In the left bay of a coater's rack stand, a dry vacuum pump and an RF matching box need a floor to stand on. Positions are from the middle of the shelf, x to the right and y to the back.

- Two slotted rails, 40 mm wide and 700 mm long, run front to back under it at x = ±160. Their slots take M6 hammer nuts.
- The pump weighs 26 kg and carries valves of 1.3 kg. Its four M6 feet are 210 x 240 mm apart, centred at (-10, 95); its two foot bars span 280 mm from front to back.
- The matching box weighs 4.5 kg. Its M6 feet are 200 x 170 mm apart, centred at (0, -215).
- Both units are held down, and their fixings can be reached from below.
- Room between the posts: 484 x 700 mm.
- We build 30 machines a year, each with one shelf.

The feet of both units fall between the rails, so the shelf has to bridge 280 mm of open space. A flat plate does that without folds, and at 30 a year a laser cuts it with no tooling. I use bare 5052-H32 aluminium, with its edges broken.

Sag sets the thickness. Suppose the pump and its valves, 268 N, stood on one line midway, over the 280 mm that the foot bars span. A 4 mm plate then sees 268 x 280 / 4 / (280 x 4² / 6) = 25 MPa and sinks about 1.2 mm. A 3 mm plate would sink 2.8 mm.

The plate is 400 x 660 mm. It covers both rails with 20 mm to spare outside each and stays 20 mm short of their ends.

All twelve holes are 6.6 mm for M6. Four, at (±160, ±310), lie over the rail slots. The eight for the feet lie clear of the rails, so a nut and a spanner fit underneath.

CAD program (CadQuery, mm):

```python
"""Pump shelf."""

import cadquery as cq


def corners(x, y):
    return [(-x, -y), (x, -y), (x, y), (-x, y)]


def shifted(points, x, y):
    return [(u + x, v + y) for u, v in points]


CLEAR = {2.5: 2.9, 3: 3.4, 4: 4.5, 5: 5.5, 6: 6.6, 8: 9}
SHELF_RAILS, SHELF, SHELF_T = (-420, -100), (400, 660), 4
SHELF_X = sum(SHELF_RAILS) / 2

SHELF_SCREWS = [(x - SHELF_X, y) for x in SHELF_RAILS for y in (-310, 310)]
SCROLL_AT, SCROLL_FEET = (-10, 95), corners(105, 120)
MATCH_BOX_AT, MATCH_BOX_FEET = (0, -215), corners(100, 85)

shelf = (
    cq.Workplane("XY")
    .rect(*SHELF)
    .extrude(SHELF_T)
    .edges("|Z")
    .fillet(6)
    .faces(">Z")
    .workplane(origin=(0, 0, SHELF_T))
    .pushPoints(
        SHELF_SCREWS
        + shifted(SCROLL_FEET, *SCROLL_AT)
        + shifted(MATCH_BOX_FEET, *MATCH_BOX_AT)
    )
    .hole(CLEAR[6])
)

result = shelf
```
